Two of these side pieces hold the lower end of a demolition machine's arm together, one on each face of its tube, so 60 go out a year.

The origin is the tool's pivot, with y up the arm. Each piece must hold:
- the tool pivot's boss, 57.15 across, at (0, 0)
- the tilt link's boss, 57.15 across, at (5, 112)
- a 30 mm cylinder pin at (106, 87), which must sit true to the tool's pivot

The arm's tube is 76.2 square, centred on x = 0, and starts at y = 124, where its end is cut out to fit round the tilt link's boss. Its outer corners are rounded by 14 mm. Bosses and tube are weldable steel.

The cylinder pushes or pulls along the arm with up to 62 kN, shared by the two pieces. The breaker shakes the joint for hours at a time.

Half of the cylinder's 62 kN is 31 kN. In 9.53 mm plate the 30 mm pin bears at 31,000 / (30 × 9.53) = 108 MPa. The eye has a radius of 32 mm, which leaves 17 mm each side of the hole and 96 MPa across it. S355 carries both and welds well to bosses and tube.

The outline is a string of arcs round the pin and the bosses. Hollow curves run from the cylinder's eye to the tool's pivot and to the tail, so there is no sharp inner corner where a crack could start under the breaker's shaking. At least 9 mm of plate remains round each boss. The plate runs 133 mm up the tube's face. Its upper 72 mm are a tail narrower than the tube, and the long welds lead the load in gradually. The side edges lie over the tube's rounded corners, so these welds must fill the gap that opens between plate and corner.

Laser cutting makes the shape. The boss holes are 0.4 mm over size for welding, and the pin's hole is cut at 26 mm, then bored after welding to the 30 mm drawn, true to the pivot.

The part in FreeCAD (millimetres):

```python
"""Arm 3 foot. The origin here is the pivot at the arm's upper end, so the tool's pivot lies at (0, -927)."""

import math
import FreeCAD as App
import Part
from FreeCAD import Vector

T10 = 9.53
WELD_PLAY = 0.4
SMALL_PIN = 30
SMALL_BOSS = 57.15
RAM3_BASE = (106, -840)
LINK_AT = (5, -815)
TOOL_AT = (0, -927)


def polar(radius, angle):
    return radius * math.cos(math.radians(angle)), radius * math.sin(math.radians(angle))


def heading(a, b):
    return math.degrees(math.atan2(b[1] - a[1], b[0] - a[0]))


def band(discs):
    """The face inside a string laid anticlockwise round discs (x, y, radius); a negative radius makes a hollow."""
    ways = [heading(a, b) - math.degrees(math.acos((a[2] - b[2]) / math.dist(a[:2], b[:2]))) for a, b in zip(discs, discs[1:] + discs[:1])]
    on = lambda disc, angle: Vector(*disc[:2], 0) + Vector(*polar(disc[2], angle), 0)
    edges = []
    for k, disc in enumerate(discs):
        sweep = (ways[k] - ways[k - 1]) % 360 - (360 if disc[2] < 0 else 0)
        edges.append(Part.Arc(on(disc, ways[k - 1]), on(disc, ways[k - 1] + sweep / 2), on(disc, ways[k])).toShape())
        edges.append(Part.LineSegment(on(disc, ways[k]), on(discs[(k + 1) % len(discs)], ways[k])).toShape())
    return Part.Face(Part.Wire(edges))


def holes(d, spots):
    return [Part.makeCylinder(d / 2, T10 + 2, Vector(x, y, -1)) for x, y in spots]


piece = band([(*TOOL_AT, 39), (79, -938, -38), (*RAM3_BASE, 32), (105, -730, -68), (16, -680, 10), (-16, -680, 10)]).extrude(Vector(0, 0, T10))
for hole in holes(SMALL_BOSS + WELD_PLAY, [LINK_AT, TOOL_AT]) + holes(SMALL_PIN, [RAM3_BASE]):
    piece = piece.cut(hole)

result = piece
Part.show(result)
```
